A gearmotor turns the table of a welding positioner through one pair of spur gears. Design the small gear, on the motor's shaft.

Heights count from the deck that carries both shafts.

- Large gear: 98 teeth, module 2, 20 degree pressure angle, from 17 to 37 mm. Its axis is 120 mm from the motor shaft's.
- Motor shaft: 15 mm in diameter, ending at 28 mm. Its key is 5 mm wide, reaches from 1.5 to 26.5 mm and stands 2 mm out of the shaft.
- Room: a guard closes the space at 40.5 mm height, and its end wall is 26 mm from the shaft's axis.

The gearhead gives at most 20 N m at 22.5 rpm, in both directions, and also holds off-centre work at rest. The gear must not creep along the shaft. Teeth are greased, though some grinding dust gets in.

Yearly need: 300.

Centres of 120 mm and 98 teeth of module 2 leave 22 teeth, on a 44 mm pitch circle. The 48 mm tip circle clears the guard's end wall by 2 mm.

At 20 N m the tooth force is 20 / 0.022 = 909 N. Over the 20 mm of contact, with a form factor of 0.33, bending is 909 / (20 x 2 x 0.33) = 69 MPa, which C45 carries easily. Wear matters more, since each tooth here meets the large gear 4.5 times as often as that gear's own teeth meet this one. The teeth are therefore induction-hardened to 50 HRC.

They are 22 mm wide, from 16 to 38 mm above the deck, and overlap the large gear by 1 mm at each side.

Below them is a hub, 32 mm in diameter and 12 mm long. It takes an M6 set screw, at a right angle to the keyway, that stops creep. The hub is smaller than the 39 mm root circle, so the hob runs out over it.

The part in CadQuery (millimetres):

```python
"""Pinion; z = 0 is the hub's lower end, 4 mm above the deck."""

from math import acos, cos, degrees, pi, radians, sin, tan
import cadquery as cq


def polar(r, angle):
    return r * cos(radians(angle)), r * sin(radians(angle))


MODULE, PRESSURE, BACKLASH = 2, 20, 0.1
PINION_TEETH = 22
MOTOR_SHAFT = 15
MOTOR_KEY = (5, 25, 3, 2.3)
PINION_W = 22
PINION_HUB = 32
PINION_HUB_L = 12


def gear(teeth, pitch_r, width, z):
    """Involute teeth, the first on +x."""
    base, root, tip = pitch_r * cos(radians(PRESSURE)), pitch_r - 1.25 * MODULE, pitch_r + MODULE

    def involute(r):
        angle = acos(min(1, base / r))
        return tan(angle) - angle

    def half(r):
        return degrees(pi / 2 / teeth - BACKLASH / 2 / pitch_r + involute(pitch_r) - involute(r))

    flank = max(root, base)
    section = cq.Workplane("XY", origin=(0, 0, z)).moveTo(*polar(root, -half(root)))
    for i in range(teeth):
        at = i * 360 / teeth
        if base > root:
            section = section.lineTo(*polar(base, at - half(base)))
        section = (
            section
            .threePointArc(polar(pitch_r, at - half(pitch_r)), polar(tip, at - half(tip)))
            .threePointArc(polar(tip, at), polar(tip, at + half(tip)))
            .threePointArc(polar(pitch_r, at + half(pitch_r)), polar(flank, at + half(flank)))
        )
        if base > root:
            section = section.lineTo(*polar(root, at + half(root)))
        section = section.threePointArc(
            polar(root, at + 180 / teeth), polar(root, at + 360 / teeth - half(root))
        )
    return section.close().extrude(width)


def keyway(bore, key, length):
    """A keyed bore along z, the keyway toward +x."""
    return (
        cq.Workplane("XY")
        .circle(bore / 2)
        .extrude(length)
        .union(
            cq.Workplane("XY").box(bore / 2 + key[3], key[0], length, centered=(False, True, False))
        )
    )


hub = cq.Workplane("XY").circle(PINION_HUB / 2).extrude(PINION_HUB_L)
screw_hole = (
    cq.Workplane("XZ", origin=(0, -PINION_HUB / 2, PINION_HUB_L / 2))
    .circle(6 / 2)
    .extrude(-PINION_HUB / 2)
)

result = (
    gear(PINION_TEETH, MODULE * PINION_TEETH / 2, PINION_W, PINION_HUB_L)
    .union(hub)
    .cut(keyway(MOTOR_SHAFT, MOTOR_KEY, PINION_HUB_L + PINION_W))
    .cut(screw_hole)
)
```
